- Lets fingers turn a small trimmer that sets a robot's light sensitivity.
- Datum: centre of the trimmer rotor's front face; the axis points forward, level with the board.
- The rotor has a hexagonal socket, 2.0 mm across flats and 4.5 mm deep, in a hub 4 mm across.
- The board lies 8 mm below the axis and ends 5 mm ahead of the datum. Fingers take hold beyond that edge.
- A second trimmer's axis is parallel, 14.4 mm away.
- Torque: up to 0.05 N m when forced against the trimmer's end stop.
- It is pushed in by hand once, without glue, and must stay in.
- Indoor use; 40,000 a year.

The socket limits the section, so strength picks the material. On a hexagon 1.9 mm across flats, 50 N mm gives 50 / (0.188 × 1.9³) = 39 MPa in shear. That is about where acetal yields; glass-filled nylon has margin.

The plug is 4 mm long and 0.1 mm under the socket's size, so it slides in and the flats carry the torque. Three small ribs on alternate flats stand 0.1 mm into the socket's wall and hold the plug by crushing. Their tapered first 0.8 mm lets them start easily. The shoulder, 2.7 mm across, stops on the rotor's face before the plug bottoms.

A plain neck of 4.8 mm brings the grip to the board's edge. The grip is 3 mm across and 5.4 mm long, with 12 flutes for the fingertips. The mould parts at the step beneath it, and neck and grip are drafted away from there.

The part in CadQuery (millimetres):

```python
"""Spindle. A ribbed hexagon plug below z = 0, a plain neck and a fluted grip."""

from math import cos, radians, tan
import cadquery as cq

DRAFT = 0.6
LEAN = tan(radians(DRAFT))
ROTOR_HEX = 2
SPINDLE_PLUG_L, SPINDLE_PLUG_AF = 4, ROTOR_HEX - 0.1  # the hexagon carries the torque
CRUSH_RIBS, CRUSH_R, CRUSH_BITE, CRUSH_LEAD = 3, 0.25, 0.1, 0.8  # ribs on its flats bite into the rotor and hold it in
SPINDLE_NECK_D, SPINDLE_NECK_L = 2.8, 4.8
SPINDLE_GRIP_D, SPINDLE_GRIP_L, SPINDLE_FLUTES = 3, 5.4, 12


def fluted(d):
    return (
        cq.Sketch()
        .circle(d / 2)
        .parray(d / 2 + 0.1, 0, 360, SPINDLE_FLUTES)
        .circle(0.25, mode="s")
        .reset()
    )


plug = (
    cq.Workplane("XY")
    .polygon(6, SPINDLE_PLUG_AF / cos(radians(30)))
    .extrude(-SPINDLE_PLUG_L)
    .edges("<Z")
    .chamfer(0.3)
)

rib_l = SPINDLE_PLUG_L - 0.3
rib = (
    cq.Workplane("XZ")
    .polyline([(0, 0), (CRUSH_R / 5, 0), (CRUSH_R, CRUSH_LEAD), (CRUSH_R, rib_l), (0, rib_l)])
    .close()
    .revolve(360, (0, 0, 0), (0, 1, 0))
)
ribs = (
    cq.Workplane("XY", origin=(0, 0, -rib_l))
    .polarArray(ROTOR_HEX / 2 + CRUSH_BITE - CRUSH_R, 30, 360, CRUSH_RIBS)
    .eachpoint(rib.val(), useLocalCoordinates=True)
)

neck = cq.Workplane(
    obj=cq.Solid.makeCone(SPINDLE_NECK_D / 2 - LEAN * SPINDLE_NECK_L, SPINDLE_NECK_D / 2, SPINDLE_NECK_L)
)

grip = (
    cq.Workplane("XY", origin=(0, 0, SPINDLE_NECK_L))
    .placeSketch(
        fluted(SPINDLE_GRIP_D),
        fluted(SPINDLE_GRIP_D - 2.5 * LEAN * SPINDLE_GRIP_L).moved(cq.Location((0, 0, SPINDLE_GRIP_L))),
    )
    .loft(ruled=True)
)

result = plug.union(ribs).union(neck).union(grip)
```
